- Inner half of a toy dinosaur's right arm, including the shoulder pivot. A child sets the arm by hand.
- Datum: the shoulder axis on the arm's joint plane; x forward, y up, depth toward the body.
- Body: a thrust ring 15 mm across at depth 7.5, with an 11.2 mm bore running on to depth 16.9.
- A friction cap meets the pivot's end at depth 18.5 with a 5.5 mm square, 2.8 mm long, turned 28 degrees from x. A 2.6 mm tapping screw reaches 9 mm into the pivot. An 11 x 2 mm O-ring round the pivot is squeezed to 1.6 mm between the body and the cap.
- The body has a curved slot for a stop: 4.4 mm wide, radius 14.5 mm, from depth 8.5 to 10.5. It allows 5 degrees back and 25 forward of a point 93 degrees below x.
- Outer half: 2.3 mm sockets at (-1, -19.5) and (14, -4).
- Hand: an 8 mm wide, 4 mm high tenon enters the wrist at (22.9, -5.4), half in each shell. Its head, 12 mm wide, lies behind the wrist's wall. The wrist faces 14 degrees above x.
- Load: 10 N on the claw tips, 44 mm from the axis.
- 100,000 yearly.

Pivot, stop and shell are one ABS moulding, so the shoulder needs only a cap, a ring and a screw besides.

- **Pivot:** a 10.9 mm journal runs from a 17 mm shoulder at depth 7.5 to depth 18.5. The long bore steadies the arm, and the shoulder bears on the body's ring.
- **Cap:** a 5.62 mm square socket, 3 mm deep, makes the friction cap turn with the arm, so posing the arm does not unscrew it. Past the socket, the screw bites in 9 - 3 = 6 mm of solid plastic.
- **Stop:** a 4 mm peg, 14.5 mm from the axis, runs in the body's slot. A 10 N push at 44 mm puts 10 × 44 / 14.5 = 30 N on it. The peg is solid, but it stands on a 1.6 mm wall, so this spot should be tested.
- **Hand:** a notch in the wrist, 4.1 mm deep from the joint plane, takes half the tenon, and the wall beside the notch holds its head against a pull. The other shell traps it.
- **Joint:** two 2.2 mm pegs align the halves for glue.

All features draw along the pivot, so the mould needs no slides.

CAD program (build123d, mm):

```python
"""Right arm inner. The shoulder axis is at x = 22, y = 82.5, and the joint plane at z = 0. The shell is drawn toward +z and mirrored at the end, so in the result depth toward the body runs along -z."""

import math
import random
from functools import cache
from build123d import *

WALL, THIN = 2.0, 1.6  # skin shells; limb shells, liners and cases
DRAFT = 0.7  # degrees
SLOPE = math.tan(math.radians(DRAFT))
PILOT = 2.1


def polar(start, length, angle):
    return (start[0] + length * math.cos(math.radians(angle)), start[1] + length * math.sin(math.radians(angle)))


def bearing(a, b):
    return math.degrees(math.atan2(b[1] - a[1], b[0] - a[0]))


SHOULDER, SOCKET_FLOOR = (22, 82.5), 35.5
HEAD = [(-49, -8, 49, -8, 49, 2, 0), (-48, 3, 49, 2, 49, 2, 0), (-54, 12, 49, 10, 50, 2.1, -0.1), (-76, 30, 46, 18, 53, 2.1, 0),
        (-88, 60, 41, 25, 54, 2, 0.1), (-71, 92, 39, 32, 50, 2.2, 0.2), (-35, 109, 41, 39, 44, 2.4, -0.1), (-3, 117, 46, 45, 36, 2.4, -0.2),
        (14, 102, 50, 53, 32, 2.1, -0.1), (26, 108, 54, 63, 28, 2.2, 0), (44, 113, 58, 72, 25, 2.3, 0), (56, 102, 58, 84, 17, 2.2, 0)]
HEAD_SWELLS = [(-1, 80, 30, 24, 30, -10), (22, 80, 40, 19, 52, 6), (-11, 61, 30, 10, -12, 2), (-20, 53, 26, 9, -22, -1.5), (-2, 103, 26, 10, 10, 4)]  # eye socket, muzzle, cheek roll, its crease, brow ridge
THROAT_X = -9
SEAL_T = 3.6
TANK_DEEP = 16
LEG = [(-4, 80, -18, 80, 7, 7, 2, 0), (10, 72, -33, 72, 17, 17, 2, 0), (18, 57, -39, 57, 22, 23, 2.1, 0), (18, 42, -36, 42, 20, 22, 2.1, 0),
       (8, 33, -38, 33, 15, 14, 2.1, 0), (2, 30, -41, 30, 15, 13, 2.1, 0), (21, 27, -43, 27, 21, 19, 2.5, -0.2), (23, 20, -44, 20, 24.5, 22, 2.6, -0.3),
       (24, 12, -40, 12, 26, 23, 2.6, -0.3), (25, 6, -35, 6, 27, 24, 2.6, -0.3)]
SOLE_Y = 12
UPPER_ARM = [(26, 95.5, 18, 95.5, 4.5, 4, 2, 0), (34, 89.5, 9, 88.5, 9.5, 7, 2.2, 0), (32, 78.5, 10, 76.5, 10, 6.5, 2.2, 0), (29, 67, 12, 66, 8.5, 6, 2.2, 0), (26, 57, 16, 56, 6, 4.5, 2, 0)]
LOWER_ARM = [(18, 68, 23, 60, 5, 3.5, 2, 0), (23, 75, 31, 62, 10, 5, 2.2, 0), (31, 83, 38, 70, 11, 7.5, 2.4, 0), (39.5, 85.5, 44.5, 70.5, 12, 12, 2.6, 0), (47, 83, 51, 71, 12.5, 12.5, 2.8, 0)]
ARM_Z, ARM_PEGS = 44, [(21, 63), (36, 78.5)]
ARM_SCALES = [[(31, 92), (18, 97), (9, 84), (12, 62), (17, 68), (24, 80)], [(23, 62), (29, 62), (37, 73), (32, 79), (24, 71)]]
HAND, HAND_LEAN, WRIST = (56, 67.5), 14, -8.5
TENON = (4, 6, 10, 14)  # the hand's tenon (half neck, half head, from, to)
JOURNAL, KEY, KEY_H, KEY_FLOOR, KEYED_T = 11, 5.5, 3, 6.5, 3  # the limbs' pivots
ARM_STOP = (14.5, -93)
STOP_D = 4
CAP_Z = 22.5
LINK_ANGLE = 39
LEG_MIDDLE = 11
CELL_L = 50.3
UPRIGHT = Rot(-90, 0, 0)  # z up
PALM = Pos(HAND) * Rot(0, 0, HAND_LEAN) * UPRIGHT
TANK_Z = -THIN - SEAL_T
SPOUT_X = THROAT_X + TANK_Z - TANK_DEEP / 2


def flowing(rows, steps):
    """Rows at even steps along the smooth curve that the given ones guide."""
    rows = [[2 * a - b for a, b in zip(rows[0], rows[1])], *rows, [2 * a - b for a, b in zip(rows[-1], rows[-2])]]
    out = []
    for i in range((len(rows) - 3) * steps + 1):
        k = min(i // steps, len(rows) - 4)
        t = i / steps - k
        shares = ((1 - t) ** 3, 3 * t**3 - 6 * t**2 + 4, -3 * t**3 + 3 * t**2 + 3 * t + 1, t**3)
        out.append([sum(s * v for s, v in zip(shares, column)) / 6 for column in zip(*rows[k:k + 4])])
    return out


def normals(net):
    def at(i, j):
        along = net[min(i + 1, len(net) - 1)][j] - net[max(i - 1, 0)][j]
        return along.cross(net[i][min(j + 1, len(net[i]) - 1)] - net[i][max(j - 1, 0)]).normalized()

    way = math.copysign(1, at(len(net) // 2, len(net[0]) // 2).Z)
    return [[at(i, j) * way for j in range(len(net[i]))] for i in range(len(net))]


def through(points):
    return Edge.make_spline(points, parameters=list(range(len(points))))


class Skin:
    """One side of a sculpted shell, standing on its seam at z = 0."""

    def __init__(self, rows, swells=(), round_start=False, round_end=True, steps=4, across=24):
        def tip(row):
            x, y = (row[0] + row[2]) / 2, (row[1] + row[3]) / 2
            return [*(c + (v - c) * 0.15 for v, c in zip(row[:4], (x, y, x, y))), row[4] * 0.15, 2, 0]

        net = []
        for x0, y0, x1, y1, height, full, skew in flowing([tip(rows[0])] * round_start + list(rows) + [tip(rows[-1])] * round_end, steps):
            net.append([])
            for k in range(across + 1):
                cos, sin = math.cos(k * math.pi / across), math.sin(k * math.pi / across) * (k < across)
                reach = (abs(cos) ** full + sin**full) ** (-1 / full)
                share = (1 - reach * cos) / 2 + skew * (1 - (reach * cos) ** 2) / 2
                net[-1].append(Vector(x0 + (x1 - x0) * share, y0 + (y1 - y0) * share, height * reach * sin))

        def shaped(p, n):
            lift, here = 0, (p.X, p.Y)
            for x, y, length, breadth, angle, height in swells:
                a, b = polar((0, 0), math.hypot(here[0] - x, here[1] - y), bearing((x, y), here) - angle)
                lift += height * max(1 - (a / length) ** 2 - (b / breadth) ** 2, 0) ** 3
            lean = 0.03 * p.Z * (1 - n.Z)
            return Vector(p.X - n.X * lean, p.Y - n.Y * lean, p.Z + lift * p.Z**2 / (p.Z**2 + min(200, rows[1][4] ** 2 / 4)))

        self.net = [[shaped(p, n) for p, n in zip(*pair)] for pair in zip(net, normals(net))]
        self.normals = normals(self.net)
        self.spots = [(p, n) for pair in zip(self.net, self.normals) for p, n in zip(*pair)]

    def sections(self, depth):
        rows = [[p - n * depth for p, n in zip(*pair)] for pair in zip(self.net, self.normals)]
        for row in rows:
            for edge, first, second in ((0, 1, 2), (-1, -2, -3)):
                row[edge], row[first] = Vector(row[edge].X, row[edge].Y), Vector(row[first].X, row[first].Y, max(row[first].Z, 0.45 * row[second].Z))
        for row in (rows[0], rows[-1]):
            across = (row[-1] - row[0]).normalized().cross(Vector(0, 0, 1))
            row[:] = [p - across * across.dot(p - row[0]) for p in row]
        return rows

    @cache
    def solid(self, depth=0):
        """All that lies deeper than depth under the skin."""
        return Solid.make_loft([Wire([through(row), Edge.make_line(row[-1], row[0])]) for row in self.sections(depth)])

    def rim(self, depth):
        rows = self.sections(depth)
        back, front = [row[0] for row in rows], [row[-1] for row in rows]
        return Face(Wire([through(back), Edge.make_line(back[-1], front[-1]), through(front), Edge.make_line(front[0], back[0])]))

    def height(self, x, y):
        near = sorted(self.spots, key=lambda s: (s[0].X - x) ** 2 + (s[0].Y - y) ** 2)[:4]
        shares = [1 / (0.3 + (p.X - x) ** 2 + (p.Y - y) ** 2) for p, n in near]
        return sum(s * (p.Z - (n.X * (x - p.X) + n.Y * (y - p.Y)) / max(n.Z, 0.2)) for s, (p, n) in zip(shares, near)) / sum(shares)

    def seat(self, near):
        """A place on the seam, with z out of the skin and x along the seam."""
        edge = min(self.rim(0).edges(), key=lambda e: e.distance_to((*near, 0)))
        point = edge.closest_points((*near, 0))[0]
        out = edge.tangent_at(point).cross(Vector(0, 0, 1))
        out *= math.copysign(1, out.dot(min(self.spots, key=lambda s: (s[0] - point).length)[1]))
        return Plane(point, x_dir=out.cross(Vector(0, 0, 1)), z_dir=out).location

    def welt(self, path, width, height):
        """A rounded bead along a path on the skin, fading out at both ends."""
        line, wires = through([Vector(p) for p in path]), []
        for k in range(13):
            at, across = line @ (k / 12), (line % (k / 12)).cross(Vector(0, 0, 1))
            swell = min(1, 0.15 + 2 * math.sin(math.pi * k / 12))
            feet = [at + across * width * share for share in (-0.6, -0.35, 0, 0.35, 0.6)]
            crown = [Vector(p.X, p.Y, self.height(p.X, p.Y) - 1.2 + (height + 1.2) * share * swell) for p, share in zip(feet, (0, 0.75, 1, 0.75, 0))]
            keel = Vector(at.X, at.Y, min(p.Z for p in crown) - 1.5)
            wires.append(Wire([through(crown), Edge.make_line(crown[-1], keel), Edge.make_line(keel, crown[0])]))
        return Solid.make_loft(wires)

    def scales(self, zone, pitch, gap, rise, keep_off=(), seed=1):
        """Raised plates that share out the zone, each by the corners of its foot and top. Their flanks draw along z, so they flatten toward the seam."""
        def inside(p):
            return sum((a[1] > p.Y) != (b[1] > p.Y) and p.X < a[0] + (b[0] - a[0]) * (p.Y - a[1]) / (b[1] - a[1]) for a, b in zip(zone, zone[1:] + zone[:1])) % 2

        dice, sites, out = random.Random(seed), [], []
        spots = [(tuple(p), p, n) for p, n in self.spots]
        for at, p, n in dice.sample(spots, len(spots)):
            room = pitch * dice.uniform(0.8, 1.2)
            if all(math.dist(at, other[0]) > room for other in sites):
                sites.append((at, p, n))
        for at, p, n in sites:
            if n.Z < 0.3 or not inside(p) or any(math.dist(at[:2], centre) < r + 0.55 * pitch for centre, r in keep_off):
                continue
            face = Plane(p, z_dir=n)
            cell = [polar((0, 0), 0.72 * pitch, 60 * k) for k in range(6)]
            for other, q, _ in sites:
                if 0 < math.dist(at, other) < 2 * pitch:
                    x, y = (q - p).dot(face.x_dir), (q - p).dot(face.y_dir)
                    cell = clipped(cell, (x, y), (math.hypot(x, y) - gap) / 2)
            cell = [a for a, b in zip(cell, cell[1:] + cell[:1]) if math.dist(a, b) > 0.9]
            if len(cell) < 4:
                continue
            reach = max(math.hypot(*c) for c in cell) + 0.6
            drops = [(q - p).dot(n) for other, q, _ in spots if math.dist(at, other) < reach]
            low, high = min(drops) - 0.25, max(drops) + rise
            if high - low < 2:
                foot = [face.from_local_coords(c) + Vector(0, 0, low / n.Z) for c in cell]
                top = [face.from_local_coords((0.78 * x, 0.78 * y)) + Vector(0, 0, high / n.Z) for x, y in cell]
                if min(q.Z for q in foot) > 1.5:
                    out.append((foot, top))
        return out


def clipped(cell, way, reach):
    beyond = [(x * way[0] + y * way[1]) / math.hypot(*way) - reach for x, y in cell]
    out = []
    for a, b, da, db in zip(cell, cell[1:] + cell[:1], beyond, beyond[1:] + beyond[:1]):
        out += [a] * (da <= 0) + ([tuple(u + (v - u) * da / (da - db) for u, v in zip(a, b))] if da * db < 0 else [])
    return out


def frustum(foot, top):
    sides = [(foot[k - 1], foot[k], top[k], top[k - 1]) for k in range(len(foot))]
    return Solid(Shell([Face(Wire.make_polygon(corners)) for corners in (foot, top, *sides)])).fix()


def grown(outline, by):
    """The corners of an outline, moved outward."""
    ring = [Vector(p) for p in outline]
    way = math.copysign(1, sum(ring[k - 1].cross(ring[k]).Z for k in range(len(ring))))
    outs = [(ring[k] - ring[k - 1]).normalized().cross(Vector(0, 0, way)) for k in range(len(ring))]
    return [p + (a + b) * (by / (1 + a.dot(b))) for p, a, b in zip(ring, outs, outs[1:] + outs[:1])]


def prism(outline, z0, z1, slope=SLOPE, by=0):
    """An outline drawn from z0 to z1, widening on the way by slope."""
    return frustum(*([p + Vector(0, 0, z) for p in grown(outline, by + slope * abs(z - z0))] for z in (z0, z1)))


def peg(at, d, z0, z1, slope=SLOPE):
    """A round of diameter d at z0, widening toward z1 by slope."""
    base = Plane((*at, z0), x_dir=(0.8, 0.6, 0), z_dir=(0, 0, z1 - z0))
    return Solid.make_cone(d / 2, d / 2 + slope * abs(z1 - z0), abs(z1 - z0), base) if slope else Solid.make_cylinder(d / 2, abs(z1 - z0), base)


def box(x0, x1, y0, y1, z0, z1):
    return Solid.make_box(x1 - x0, y1 - y0, z1 - z0, Plane((x0, y0, z0)))


def rectangle(x0, x1, y0, y1):
    return [(x0, y0), (x1, y0), (x1, y1), (x0, y1)]


def flat(place, x, y, z):
    """Where a point of a placed piece lies in the side view."""
    return tuple((place * Pos(x, y, z)).position)[:2]


def hollowed(outside, room, tongues=()):
    """A shell from its outside, the room in it and the tongues on its rim, which meet only on the seam."""
    on_seam = lambda face: face.bounding_box(optimal=False).size.Z < 0.05 and abs(face.vertices()[0].Z) < 0.05
    inside = Compound([room, *tongues]).faces()
    (seam,), openings = outside.faces().filter_by(on_seam), inside.filter_by(on_seam)
    rim = [Face(seam.outer_wire(), [face.outer_wire() for face in openings])] + [Face(wire) for face in openings for wire in face.inner_wires()]
    return Solid(Shell(rim + [face for face in outside.faces() + inside if not on_seam(face)]))


def limb_skin(rows, outer, **words):
    return Skin([(*row[:4], row[4 if outer else 5], *row[6:]) for row in rows], round_start=True, **words)


CRANIUM = Skin(HEAD, HEAD_SWELLS, steps=5, across=40)
THIGH = {outer: limb_skin(LEG, outer, round_end=False, across=20) for outer in (True, False)}
ARM_SKINS = {outer: [limb_skin(UPPER_ARM, outer, across=14), limb_skin(LOWER_ARM, outer, round_end=False, across=14)] for outer in (True, False)}


def crown(by):
    half = Pos(-SPOUT_X, 0) * UPRIGHT.inverse() * CRANIUM.solid(-by)
    return [half, half.mirror(Plane.XZ)]


def arm(outer, depth):
    with BuildPart() as part:
        add([skin.solid(depth) for skin in ARM_SKINS[outer]])
        add(prism([flat(PALM, x, 0, z) for x, z in rectangle(WRIST - 0.05 - depth, 20, 3, 32)], -1, 30), mode=Mode.SUBTRACT)
        if not outer:
            add(peg((SHOULDER[0], SHOULDER[1] + 0.5), 17 - 2 * depth, ARM_Z - SOCKET_FLOOR - 1 - depth, 2, 0.1))
    return part.part


def journal_bore(at, tip, depth=0):
    """The hollow behind a journal."""
    return peg(at, JOURNAL - 2 * THIN - 0.4 + 2 * depth, tip - KEY_H - KEY_FLOOR + depth, 0.5)


def limb_shell(form, outer, pegs, pivot, tip, relief=()):
    """An outer shell has sockets; an inner one has pegs, and the journal with the square that keys its lever or cap."""
    with BuildPart() as room:
        add(form(outer, THIN))
        if not outer:
            add(journal_bore(pivot, tip))
        add([peg(at, 4.2, -1, 40) for at in pegs], mode=Mode.SUBTRACT)
    with BuildPart() as part:
        add(form(outer, 0))
        if not outer:
            add(peg(pivot, JOURNAL - 0.1, tip, 6))
        for feature in relief:
            add(feature)
        add(hollowed(part.part, room.part), mode=Mode.REPLACE, clean=False)
        if outer:
            add([peg(at, 2.3, -1, 3.2, 0) for at in pegs], mode=Mode.SUBTRACT)
        else:
            add([peg(at, 2.2, -2.8, 0.3, 0) for at in pegs])
            add(Pos(*pivot, tip) * Rot(0, 0, KEY_TURN) * box(-KEY / 2 - 0.06, KEY / 2 + 0.06, -KEY / 2 - 0.06, KEY / 2 + 0.06, -KEY_H, 1), mode=Mode.SUBTRACT)
            add(peg(pivot, PILOT, tip - KEY_H - KEY_FLOOR - 1, tip, 0), mode=Mode.SUBTRACT)
    return part.part


ARM_TIP = ARM_Z - CAP_Z - KEYED_T
KEY_TURN = LINK_ANGLE - LEG_MIDDLE


@cache
def arm_shell(outer):
    fine = [limb_skin(UPPER_ARM, outer, steps=10, across=36), limb_skin(LOWER_ARM, outer, round_end=False, steps=10, across=30)]
    relief = [[frustum(*scale) for scale in skin.scales(zone, 4.2, 0.5, 0.35)] for skin, zone in zip(fine, ARM_SCALES)] if outer else [peg(polar(SHOULDER, *ARM_STOP), STOP_D, ARM_Z - SOCKET_FLOOR + WALL, 2)]
    reach = TENON[0] + 0.1
    with BuildPart() as part:
        add(limb_shell(arm, outer, ARM_PEGS, SHOULDER, ARM_TIP, relief))
        add(prism([flat(PALM, x, 0, z) for x, z in rectangle(WRIST - THIN - 0.6, WRIST + 1, TENON[2] - 0.1, TENON[3] + 0.1)], reach, -1), mode=Mode.SUBTRACT)
    return part.part


def foot(by):
    home = Pos(0, 0, -SOLE_Y - 0.4) * UPRIGHT.inverse()
    return [home * THIGH[True].solid(-by), home * THIGH[False].solid(-by).mirror(Plane.XY)]


def turned(*profile):
    with BuildPart() as part:
        with BuildSketch(Plane.XZ):
            Polygon(*profile, align=None)
        revolve(axis=Axis.Z)
    return part.part


def make_cell():
    return turned((0, 0), (6.75, 0), (7.15, 0.5), (7.15, 48.6), (6.75, 49.1), (2.55, 49.1), (2.55, CELL_L), (0, CELL_L))


cell = make_cell()
shape = arm_shell(False)
side = -1

with BuildPart() as part:
    add(shape if side > 0 else shape.mirror(Plane.XY), clean=False)

result = part.part
```
